Inside the wall end of a tubular shower arm, this piece slides over a fixed spigot, seals on it and passes 100 N, pulling down 240 mm from the tiles, into it. Measured from the tiles, the spigot has a 20.96 mm thread whose 45 degree chamfer ends 2 mm behind them, a hexagon with 18.45 mm corners from there up to 7 mm, a 15.2 mm groove for the screw, an 18.4 mm collar from 20.5 to 22.5 mm, a cone, and a 16.15 mm nose from 29 to 44 mm with a 13 x 2 O-ring at 40 mm in a 13.1 mm groove, and all of this may sit 3 mm nearer the wall or 5 mm further out; the tube is bored 24.4 mm from 10 to 19 mm and 23.4 mm on to 50.5 mm, with a 5.5 mm hole below for the screw. A cover plate with a 23.4 mm hole and a 22 x 2 O-ring at 7 mm turns on it behind the tube, an M5 screw from below at 14.5 mm clamps with 2 kN, the water reaches 16 bar, and 50,000 are needed yearly.

I turn this sleeve from CW617N brass and silver-braze it into the tube, so screw thread, bearings and seal bore are in one piece.

- **Outside:** a 23 mm step carries the plate, with a 25 degree ramp for its O-ring. A 24.3 mm band stops against the tube's inner shoulder at 19 mm and gives the M5 screw (24.3 − 18.5) / 2 = 2.9 mm of thread. The rest is 23.3 mm, a braze gap of 0.05 mm a side.
- **Inside:** the 18.5 mm bore bears on the spigot's corners and lets the seal ring pass the screw hole untouched. It runs to 28 mm, because the collar can reach 27.5 mm. A 10 degree cone leads to the 16.2 mm bore, which holds the ring at either end of the spigot's range.

Two grooves, 2 mm wide and 1.2 mm deep, hold rings of brazing wire on the water's side of the screw. The screw hole is drilled and tapped, and both bores are reamed in line, after brazing.

The part in CadQuery (millimetres):

```python
"""Socket sleeve. The arm's wall end, brazed inside the tube so that no seam shows; z = 0 lies in the wall's face."""

import cadquery as cq
from math import radians, tan

PLATE_DEPTH = 10
ARM_D = 26
SEAT_D = 23.4  # bored in both ends of the tube
BRAZE_GAP = 0.05
EDGE_BREAK = 0.2
STEP_D = 23  # carries the plate
STEP_L = 8
STEP_RAMP = 0.6
RAMP_ANGLE = 25  # of the end that the plate's O-ring is pushed over
BAND_SEAT_D = 24.4  # the band gives the screw its thread, and its shoulder locates the sleeve
BAND_L = 9
SLEEVE_LAP = 40
FILLER_AT = (23, 40)  # grooves for two rings of brazing wire, on the water's side of the screw
FILLER_W = 2
FILLER_DEPTH = 1.2
MOUTH_CHAMFER = 1
SOCKET_BORE = 18.5  # bears on the hexagon's corners; the seal ring passes the screw hole untouched
SEAL_BORE = 16.2  # bears on the spigot's nose
CONE_ANGLE = 10  # draws an arm that is started askew into line
SET_PROUD = 5  # the spigot may come tight in the wall fitting so much further out than drawn
SET_DEEP = 3  # or so much further in
SET_SPARE = 0.5
COLLAR_L = 2
SCREW_AT = 14.5
SCREW_D = 5
LAP_D = SEAT_D - 2 * BRAZE_GAP
BAND_D = BAND_SEAT_D - 2 * BRAZE_GAP
BAND_END = PLATE_DEPTH + BAND_L
SLEEVE_REAR = PLATE_DEPTH - STEP_L
SLEEVE_FRONT = PLATE_DEPTH + SLEEVE_LAP
SOCKET_FROM = SLEEVE_REAR + MOUTH_CHAMFER
STEP_RAMP_L = STEP_RAMP / tan(radians(RAMP_ANGLE))
COLLAR_FROM = SCREW_AT + SCREW_D / 2 + SET_DEEP + SET_SPARE
COLLAR_TO = COLLAR_FROM + COLLAR_L
SOCKET_TO = COLLAR_TO + SET_PROUD + SET_SPARE
SEAL_BORE_FROM = SOCKET_TO + (SOCKET_BORE - SEAL_BORE) / 2 / tan(radians(CONE_ANGLE))


def section(*corners):
    """Corners of a turned piece's half section, each given as (diameter, place on the axis)."""
    return [(d / 2, z) for d, z in corners]


def underside(distance):
    """A workplane on the underside of tube or sleeve, with its normal pointing out of it."""
    return cq.Workplane("XZ", origin=(0, -ARM_D / 2, distance))


sleeve = (
    cq.Workplane("XZ")
    .polyline(section(
        (SOCKET_BORE + 2 * MOUTH_CHAMFER, SLEEVE_REAR), (STEP_D - 2 * STEP_RAMP, SLEEVE_REAR),
        (STEP_D, SLEEVE_REAR + STEP_RAMP_L), (STEP_D, PLATE_DEPTH), (BAND_D, PLATE_DEPTH),
        (BAND_D, BAND_END - EDGE_BREAK), (BAND_D - 2 * EDGE_BREAK, BAND_END), (LAP_D, BAND_END),
        (LAP_D, SLEEVE_FRONT - EDGE_BREAK), (LAP_D - 2 * EDGE_BREAK, SLEEVE_FRONT), (SEAL_BORE, SLEEVE_FRONT),
        (SEAL_BORE, SEAL_BORE_FROM), (SOCKET_BORE, SOCKET_TO), (SOCKET_BORE, SOCKET_FROM)))
    .close()
    .revolve(360, (0, 0, 0), (0, 1, 0))
)
grooves = (
    cq.Workplane("XZ")
    .pushPoints([(LAP_D / 2, at) for at in FILLER_AT])
    .rect(2 * FILLER_DEPTH, FILLER_W)
    .revolve(360, (0, 0, 0), (0, 1, 0))
)
screw_hole = underside(SCREW_AT).circle(SCREW_D / 2).extrude(-ARM_D / 2)

result = sleeve.cut(grooves).cut(screw_hole)
```
